At the root of each satellite boom, two torsion springs push the folded boom outward. Each spring needs a core that keeps its coils in line round the hinge shaft.

- The shaft is 14.97 mm in diameter and turns by 90 degrees.
- Lengthwise there are 24 mm, between the hinge's blade and a bush's flange. Neither may be clamped.
- The spring's inside measures 33.2 mm with the boom level, and shrinks to 31.3 mm with it upright. It must never grip the core.
- No grease is allowed here, and the steel coils must not score the shaft.
- With six in each rig, the yearly need is twelve.

Between a turning shaft and moving coils, without grease, I want a plastic that slides well on steel. Acetal does, and it turns cleanly from rod.

The outside follows from the wound spring. At 31.3 mm inside, a 29 mm core leaves a little over 1 mm all round, so the coils stay centred but can't lock. A core that filled the level spring's 33.2 mm would be gripped as the boom rises.

The bore is 15.2 mm, about 0.1 mm clear of the shaft on each side, so the part can stand still while the shaft turns. A length of 23.8 mm leaves 0.2 mm between blade and flange and supports the spring over nearly its whole width. The rims have 0.3 mm chamfers, so that the shaft finds its way through on assembly.

The model, in CadQuery:

```python
"""Root arbor."""

import cadquery as cq

LEAD_IN = 0.3  # chamfer of the rims, inside and outside
ROOT_BUSH = (15, 17, 9, 23, 1)
ROOT_ARBOR = (29, ROOT_BUSH[0] + 0.2, 23.8)  # outside, bore, length


def turn(profile):
    """Revolves (radius, z) corners about the z axis."""
    return cq.Workplane("XZ").polyline(profile).close().revolve(360, (0, 0, 0), (0, 1, 0))


def sleeve_profile(outside, bore, length, edge):
    r, R = bore / 2, outside / 2
    return [(r + edge, 0), (R - edge, 0), (R, edge), (R, length - edge), (R - edge, length), (r + edge, length), (r, length - edge), (r, edge)]


def sleeve(outside, bore, length, edge=0.5):
    return turn(sleeve_profile(outside, bore, length, edge))


result = sleeve(*ROOT_ARBOR, LEAD_IN)
```
